- Carries the load roller at the tip of a pallet stacker's support leg.
- Two cheek plates hold it, each 12 mm thick, with holes reamed to 20 mm in line. Their outer faces are 100 apart.
- The roller is 70 wide and turns on two ball bearings, bore 20, width 14, one flush with each end. A 2.5 mm washer lies at each side.
- Load 7 kN, with knocks of about three times that at floor joints.
- The axle must neither turn nor creep out, yet come out on site when a roller is worn.
- Lowered forks pass 9 mm outside each cheek.
- Dry indoor floors with some dust.
- 300 a year.

Each bearing passes 3.5 kN to the axle, 16 mm from the middle of its cheek. That is 56 N m, or 71 MPa in a 20 mm pin. A threefold knock makes it 214 MPa, close to the yield of mild steel. I take 42CrMo4 bar that is sold quenched and tempered, so it is only turned, with no hardening afterwards to distort it.

A head 26 mm across and 3 thick stops it at one cheek. The first 7 mm under the head are 20.04 mm and press into that cheek, which keeps the axle from turning. The rest is 19.98, so it slides through the bearings and the far cheek by hand. A circlip groove just outside the far cheek keeps it in.

To change a roller, the clip comes off and the pin is driven back 7 mm until it is loose. The head stands out 3 mm and the tail 4.5, inside the 9 that the forks leave.

CAD program (CadQuery, mm):

```python
"""Roller axle."""

import cadquery as cq

CLIPS = {16: (15.2, 1, 2.2, 3.7), 20: (19, 1.2, 2.6, 4), 25: (23.9, 1.2, 3, 4.4)}  # DIN 471: groove, thickness, width, lugs
TIGHT = 0.02
LEG_W = 100
PIN_D = 20


def clip_groove(d, z):
    """Diameter, start and width of the groove for a circlip that stands on z."""
    return CLIPS[d][0], z, CLIPS[d][1] + 0.1


def pin_skin(d, grip, edge=0.5):
    """A headed pin. Its head lies below z = 0; the seat under it is pressed into the first lug and keeps it from turning."""
    head, seat, shank = d / 2 + 3, d / 2 + TIGHT, (d - TIGHT) / 2
    end = grip + 4.5
    return [
        (head - edge, -3),
        (head, -3 + edge),
        (head, -edge),
        (head - edge, 0),
        (seat, 0),
        (seat, 7),
        (shank, 8),  # a slight step is a cone, 1 long
        (shank, end - edge),
        (shank - edge, end),
    ]


def headed_pin(d, grip):
    skin = pin_skin(d, grip)
    pin = (
        cq.Workplane("XZ")
        .polyline([(0, skin[0][1]), *skin, (0, skin[-1][1])])
        .close()
        .revolve(360, (0, 0, 0), (0, 1, 0))
    )
    groove_d, z, width = clip_groove(d, grip + 0.5)
    groove = (
        cq.Workplane("XY", origin=(0, 0, z))
        .circle(d / 2 + 1)
        .circle(groove_d / 2)
        .extrude(width)
    )
    return pin.cut(groove)


result = headed_pin(PIN_D, LEG_W)
```
